On top of a dosing valve, a plastic housing holds the closing spring, and an air cylinder stands above it. One part closes the housing and carries the cylinder. Datum: the housing's top face.

- Housing: 50 mm outside, internal thread M36 x 1.5, 14 mm deep.
- Cylinder: threaded nose M22 x 1.5, 22 mm long; its shoulder rests 6 mm above the datum, and its rod passes down the middle.
- Spring: 33 mm outside, 2.5 mm wire; its upper end bears 12 mm below the datum and pushes up with 69 to 126 N.
- The cylinder pulls its rod up with as much as 245 N.
- Taken apart for cleaning; splashed with ice cream and wash water.
- 40 a year.

Two threads on one axis and a flat spring seat are plain lathe work. Acetal suits the wash water, and its thread runs in a plastic housing without seizing.

The cap is 18 mm long: 12 mm inside the housing, down to the spring, and a 6 mm rim above, on which the cylinder's shoulder rests. The M22 thread runs the whole 18 mm, twelve turns. When the cylinder pulls its rod up, the 245 N press its shoulder onto the rim, so the plastic thread doesn't carry them.

The M36 thread is 9 mm long, under a 3 mm relief, which lets the rim seat squarely on the housing. Between the M22 bore and the chamfered outer edge, the lower face is a ring from 22 to 34 mm. The spring's last coil, 28 to 33 mm, lies wholly on it.

The rim is 50 mm across, like the housing, with two flats 46 mm apart for a spanner.

CAD program (FreeCAD, mm):

```python
"""Lantern cap; the lantern is the valve's plastic housing. z points up, and the housing's top face lies at z = 184."""

import FreeCAD as App
import Part
from FreeCAD import Vector

LANTERN_D = 50
LANTERN_TOP = 190
CAP_M = 36
CAP_L = 18
CAP_FLATS = 46
CAP_RIM = 6
LANTERN_END = LANTERN_TOP - CAP_RIM
VALVE_CYLINDER = dict(bore=25, stroke=40, side=32, barrel=31, length=113, cap=16, collar=22, nose=22, rod=10, reach=28, m=10, pitch=1.25, thread=22, ports=(0, -35))  # ISO 6432
NOSE_PITCH = 1.5


def section(*corners):
    """Half the section of a round piece, from corners (diameter, z) or (diameter, z, chamfer)."""
    spots = [Vector(0, c[0] / 2, c[1]) for c in corners]
    points = []
    for k, corner in enumerate(corners):
        if len(corner) > 2:
            for side in (spots[k - 1], spots[(k + 1) % len(spots)]):
                points.append(spots[k] + (side - spots[k]).normalize() * corner[2])
        else:
            points.append(spots[k])
    return Part.Face(Part.makePolygon(points + [points[0]]))


def cut_flats(shape, across, z0, z1):
    """Two flats for a spanner, along x."""
    for y in (-1.5 * across, 0.5 * across):
        shape = shape.cut(Part.makeBox(2 * across, across, z1 - z0, Vector(-across, y, z0)))
    return shape.removeSplitter()


def cap_blank():
    bore, core, foot, relief = VALVE_CYLINDER["collar"], CAP_M - 1.5 * NOSE_PITCH, LANTERN_TOP - CAP_L, LANTERN_END - 2 * NOSE_PITCH
    profile = section((bore, foot), (CAP_M, foot, 1), (CAP_M, relief), (core, relief), (core, LANTERN_END), (LANTERN_D, LANTERN_END), (LANTERN_D, LANTERN_TOP, 1), (bore, LANTERN_TOP))
    return profile.revolve(Vector(0, 0, 0), Vector(0, 0, 1), 360)


cap = cut_flats(cap_blank(), CAP_FLATS, LANTERN_END, LANTERN_TOP)

result = cap
Part.show(result)
```
